- Right half of a toy dinosaur's tail. The tail is also the counterweight to a heavy head: this half should weigh about 4.5 g, with its mass far back. The tip may reach 85 mm behind the crank shaft.
- Body frame: origin on the crank shaft, x rearward, y up, tilted 35 degrees nose-up. The rear wall runs straight from x = 10.1 at y = −4.3 to x = 12.3 at y = 23. Two pairs of hooks stand on it at y = 1.55 and 12.75, reaching 1.8 mm from the middle plane. Each pair has a gap of 3.1 mm, prongs 1.2 thick, and facing barbs of 0.45 that catch 6.6 mm behind the wall. The wall is slotted between the prongs.
- Left half, in level axes from the same shaft: pegs of 2.0 × 2.8 mm at (30, 2.4), (26, −11.4) and (55, −4.6). A loop on the top edge near x = 48 has an opening 3.0 mm wide that reaches 4.6 mm over the seam.
- Children push the tail on, pull it off and lean on its tip. 200,000 a year.

Weight is wanted here, but at the far end. So the walls are 1.3 mm at the root and thicken to 3.3 mm toward the tip, which is 74 mm behind the crank shaft. That puts the counterweight into the moulding, with no metal slug to buy and fit. ABS suits the snaps, and the half parts on the seam.

For each pair of hooks there is a tongue, 3.0 mm wide, that runs between the prongs into the slot of the wall and carries the tail's weight. Behind the catch it narrows to 2.1 mm, where the barbs close. The openings round it leave the prongs room to spread.

A push on the tip would lever the tongues, so two heels bear on the body's rear wall, one below and one above the hooks.

To close the seam, three sockets with six flats grip the pegs. A wedge 2.6 mm wide on the top edge takes the loop, and its ledge stands 4.55 mm from the seam.

The part in CadQuery (millimetres):

```python
"""Tail right, in level axes from the crank shaft: X rearward, Y up, the seam on Z = 0.

It is drawn toward +Z and mirrored to -Z at the end. The gearbox is the toy's body: its points are given in the body frame,
which is tilted by SLOPE.
"""

import math
import cadquery as cq

WALL = 1.3
LEAN, CORE_LEAN = math.tan(math.radians(1)), math.tan(math.radians(0.6))  # draft on walls, and on bosses, ribs and bores
PEG_PRESS = 0.07
PLAY = 0.2  # of the wedge in its loop, on each side; past its flats a socket is cored this much smaller than the peg
LEAD_IN = 0.3
PEG_D, PEG_L, SOCKET_D, SOCKET_L = 2.0, 2.8, 4.4, 8.4  # pegs that join two halves
LATCH_WINDOW = 3.0  # a loop on the left half snaps across the seam, over a wedge on the right
EDGE_R = 0.5
SLOPE = 35  # the gearbox rises toward the head
CASE_OUTLINE = [(10.1, -4.3, 1.6), (12.3, 23, 1.6), (-13.3, 23, 2), (-22.2, 19.2, 2), (-32.5, 15, 2), (-34.8, 12.8, 2),
                (-34.8, -5.7, 2.5), (-20, -5.7, 1), (-15.5, -9.9, 1.6), (4.1, -9.9, 2)]
PRONG_T, PRONG_H = 1.2, 1.8
TAIL_HOOKS, HOOK_GAP = (1.55, 12.75), 3.1  # middles of the two pairs of hooks for the tail
HOOK_L = 6.6
HOOK_BARB = 0.45
TAIL_ROOT_X = 13.2
TAIL_OUTLINE = [(4, -9, 0, 1.2), (21, -17.9, 14, 1.1), (47, -15.8, 30, 2.6), (74, 5.2, 1.2), (72.2, 8.2, 1.2, -1.3), (44.4, 1.1, 3, 0.1),
                (29, 10.2, 1.5), (20, 6.5, 0)]
TAIL_ROWS = [(2, -21, 6, 11.2), (25, -20, 12, 12.3), (44, -18.5, 5, 10.4), (58, -12.5, 5, 7.2), (68, -4.5, 8.5, 4.5), (77, 4.5, 12, 2.0)]  # x, low, high, half width
TAIL_WALLS = [1.3, 1.3, 2.5, 3.3, 3.3, 3.3]  # at those rows: the walls thicken toward the tip, so that the tail balances the head
TAIL_ROOM = [(4.6, -7.8, 0, 1.2), (21.3, -16.6, 12, 1.1), (46.3, -13.5, 27, 1.9), (69.6, 4.2, 0.8, -1), (44, -1.1, 4, 0.1), (28.9, 8.7, 1), (20.5, 5.3, 0)]
TAIL_FULL = (0.52, 0.36, 0.72)  # width at the bottom, height of the widest line, width at the top
TAIL_NOTCH_AT, TAIL_NOTCH_R, TAIL_NOTCH_BEVEL = (19, 0.8), 4.6, 10.7
TAIL_CHEEK = [(22.6, 3), (23, 7.2), (27, 12)]
TAIL_SEAM, GROOVE_W, GROOVE_DEPTH = [(44.4, 4), (44, -2), (42.8, -8), (33, -19.5)], 0.5, 0.3
TAIL_PEGS = [(30, 2.4), (26, -11.4), (55, -4.6)]
DIMPLES, DIMPLE_D = [(28.6, 6.4), (12.6, -9.8)], 1.1
TAIL_LATCH_AT, TAIL_LATCH = (48.4, 3), (4.6, 0.3)  # reach and barb, 1.8 % strain
TAIL_HEELS, HEEL_W, HEEL_H = [(-3.1, 13.8), (19.2, 15.7)], 1.4, 2.9  # y and root on the gearbox: they bear on its rear wall, below and above the hooks
TONGUE_NECK = 3.5


def turned(vector, angle):
    c, s = math.cos(math.radians(angle)), math.sin(math.radians(angle))
    return cq.Vector(vector.x * c - vector.y * s, vector.x * s + vector.y * c, 0)


def sloped(point):
    """A point of the gearbox, as it lies in the standing toy."""
    v = turned(cq.Vector(*point), -SLOPE)
    return v.x, v.y


def profile(corners, inset=0.0):
    """The wire of an outline with rounded corners, set back by inset."""
    rows = [(*c, 0, 0)[:4] for c in corners]
    points = [cq.Vector(x, y, 0) for x, y, _, _ in rows]
    chords = [b - a for a, b in zip(points, points[1:] + points[:1])]
    swings = [math.degrees(2 * math.atan(2 * row[3] / chord.Length)) for row, chord in zip(rows, chords)]
    moved, radii = [], []
    for k, point in enumerate(points):
        before = turned(chords[k - 1].normalized(), 90 + swings[k - 1])
        after = turned(chords[k].normalized(), 90 - swings[k])
        moved.append(point + (before + after) * (inset / (1 + before.dot(after))))
        radii.append(rows[k][2] and max(rows[k][2] - math.copysign(1, before.cross(after).z) * inset, 0.2))
    edges = []
    for a, b, swing in zip(moved, moved[1:] + moved[:1], swings):
        middle = (a + b) * 0.5 + turned(b - a, -90) * (math.tan(math.radians(swing / 2)) / 2)
        edges.append(cq.Edge.makeThreePointArc(a, middle, b) if swing else cq.Edge.makeLine(a, b))
    face = cq.Face.makeFromWires(cq.Wire.assembleEdges(edges))
    for point, radius in zip(moved, radii):
        if radius:
            corner = min(face.Vertices(), key=lambda v: (v.Center() - point).Length)
            face = face.fillet2D(radius, [corner])
    return face.outerWire()


def drafted(corners, start, end, inset, lean):
    """An outline raised from start to end; it narrows toward the end."""
    first = profile(corners, inset).moved(cq.Location(cq.Vector(0, 0, start)))
    last = profile(corners, inset + lean * abs(end - start)).moved(cq.Location(cq.Vector(0, 0, end)))
    return cq.Workplane(obj=cq.Solid.makeLoft([first, last], True))


def slab(corners, start, end):
    return cq.Workplane("XY", origin=(0, 0, start)).polyline(corners).close().extrude(end - start)


def post(place, d, start, end, lean=CORE_LEAN):
    """A round boss or hole of diameter d at start; it narrows toward the end."""
    length = abs(end - start)
    base, way = cq.Vector(*place, start), cq.Vector(0, 0, math.copysign(1, end - start))
    if lean:
        return cq.Workplane(obj=cq.Solid.makeCone(d / 2, d / 2 - lean * length, length, base, way))
    return cq.Workplane(obj=cq.Solid.makeCylinder(d / 2, length, base, way))


def box(x0, x1, y0, y1):
    return [(x0, y0), (x1, y0), (x1, y1), (x0, y1)]


def lead_in(place, d, at, way, size=LEAD_IN):
    """The chamfer at the mouth of a bore that runs from at, up (1) or down (-1)."""
    return post(place, d + 2 * size, at, at + way * (size + 0.1), 1)


def socket(place):
    """The hole for a round peg: six flats that grip it, then cored on."""
    grip = cq.Workplane("XY", origin=(*place, 0)).polygon(6, 2 * (PEG_D - PEG_PRESS) / math.sqrt(3)).extrude(PEG_L + 0.1)
    return grip.union(post(place, PEG_D - PLAY, PEG_L, SOCKET_L)).union(lead_in(place, PEG_D + 0.1, 0, 1))


def seam_point(outline, near):
    """The point on the arc of an outline that lies next to near, and the way out from there."""
    near = cq.Vector(*near, 0)
    vertex = cq.Vertex.makeVertex(near.x, near.y, 0)
    arc = min(profile(outline).Edges(), key=lambda e: e.distance(vertex))
    center = arc.arcCenter()
    point = center + (near - center).normalized() * arc.radius()
    return point, (near - point).normalized()


def latch(point, out, reach, barb):
    """The wedge over which the loop of the left half snaps."""
    gap, half = 0.1, LATCH_WINDOW / 2 - PLAY
    crest, ledge = gap + CORE_LEAN * reach + barb, reach - 0.05
    plane = cq.Plane(origin=point, xDir=out, normal=out.cross(cq.Vector(0, 0, 1)))
    return (
        cq.Workplane(plane)
        .polyline([(-0.5, 0), (gap / 2, 0), (crest, ledge - 0.6), (crest, ledge), (-0.5, ledge)])
        .close()
        .extrude(half, both=True)
    )


def rear_wall(y):
    """The x of the gearbox's rear face at height y."""
    (x0, y0, _), (x1, y1, _) = CASE_OUTLINE[:2]
    return x0 + (x1 - x0) * (y - y0) / (y1 - y0)


def tail_root():
    """What is cut from the front of the tail: the face toward the gearbox and the cheek above it."""
    low, high = sloped((TAIL_ROOT_X, -16)), sloped((TAIL_ROOT_X, 11.5))
    return [low, high, *TAIL_CHEEK, (-10, TAIL_CHEEK[-1][1]), (-10, low[1])]


REACH = max(row[3] for row in TAIL_ROWS) + 1


def tail_body(wall=0.0, room=False):
    """The outside of a tail half, set back by wall, or the room in it."""
    bottom, widest, top = TAIL_FULL
    sections = []
    for (x, low, high, half), thick in zip(TAIL_ROWS, TAIL_WALLS):
        side = thick if room else wall
        flank = [
            cq.Vector(x, low, bottom * half - 1.3 * side),
            cq.Vector(x, low + widest * (high - low), half - side),
            cq.Vector(x, high, top * half - 1.05 * side),
        ]
        back = [flank[-1], cq.Vector(x, high, -4), cq.Vector(x, low, -4), flank[0]]
        edges = [cq.Edge.makeSpline(flank), *(cq.Edge.makeLine(a, b) for a, b in zip(back, back[1:]))]
        sections.append(cq.Wire.assembleEdges(edges))
    start = -1 if wall else 0
    outline = drafted(TAIL_ROOM if room else TAIL_OUTLINE, start, REACH, 0 if room else wall, 2 * LEAN)
    body = cq.Workplane(obj=cq.Solid.makeLoft(sections)).intersect(outline)
    if not wall:
        outside = max(body.faces().vals(), key=lambda face: face.Area() * face.Center().z)
        body = body.newObject([outside]).edges().fillet(EDGE_R)
    return (
        body.cut(drafted(tail_root(), REACH, -2, -wall - (REACH + 2) * CORE_LEAN, CORE_LEAN))
        .cut(post(TAIL_NOTCH_AT, 2 * (TAIL_NOTCH_R + wall), REACH, -2, 2 * LEAN))
        .cut(post(TAIL_NOTCH_AT, 2 * (TAIL_NOTCH_R + 1.3 * wall + REACH - TAIL_NOTCH_BEVEL), REACH, TAIL_NOTCH_BEVEL - 1.5, 1))
    )


def tail_socket(y):
    """The opening for a pair of hooks of the gearbox, with room for them to spread."""
    half = HOOK_GAP / 2 + PRONG_T + HOOK_BARB + 0.15
    corners = box(TAIL_ROOT_X - 0.5, rear_wall(y) + HOOK_L + TONGUE_NECK, y - half, y + half)
    return slab([sloped(p) for p in corners], -1, PRONG_H + 0.05)


def tongue(y):
    """Runs between a pair of hooks into the gearbox's wall and takes the weight; the barbs close on its neck."""
    nose, catch, half = rear_wall(y) - WALL, rear_wall(y) + HOOK_L, HOOK_GAP / 2 - 0.05
    side = [(nose, half - LEAD_IN), (nose + 2 * LEAD_IN, half), (catch, half), (catch, half - HOOK_BARB), (catch + TONGUE_NECK, half - HOOK_BARB)]
    return [sloped(p) for p in [*((x, y - out) for x, out in side), *((x, y + out) for x, out in reversed(side))]]


def heel(y, root):
    """Bears on the gearbox, and with the far pair of hooks takes a push on the tip of the tail."""
    low, high = y - HEEL_W / 2, y + HEEL_W / 2
    corners = [(rear_wall(low), low), (root, low), (root, high), (rear_wall(high), high)]
    return slab([sloped(p) for p in corners], 0, HEEL_H)


def tail_half():
    room, core, skin = tail_body(WALL, True), tail_body(WALL / 2), tail_body(GROOVE_DEPTH)
    strip = [*((x + GROOVE_W / 2, y) for x, y in reversed(TAIL_SEAM)), *((x - GROOVE_W / 2, y) for x, y in TAIL_SEAM)]
    tail = tail_body().cut(slab(strip, -1, REACH).cut(skin))  # groove across the flank
    tail = tail.union(latch(*seam_point(TAIL_OUTLINE, TAIL_LATCH_AT), *TAIL_LATCH))
    tail = tail.cut(room)
    for place in TAIL_PEGS:
        tail = tail.union(post(place, SOCKET_D + 0.3, REACH, 0).intersect(core))
        tail = tail.cut(socket(place).intersect(room))
    for place in DIMPLES:
        tail = tail.cut(post(place, DIMPLE_D, REACH, 0, 0).cut(skin))
    for y in TAIL_HOOKS:
        tail = tail.cut(tail_socket(y))
    for y in TAIL_HOOKS:
        tail = tail.union(slab(tongue(y), 0, PRONG_H + 0.05))
        tail = tail.union(drafted(tongue(y), PRONG_H + 0.05, REACH, -0.05, -CORE_LEAN).intersect(core))  # its rib
    for place in TAIL_HEELS:
        tail = tail.union(heel(*place))
    return tail


result = tail_half().mirror("XY")
```
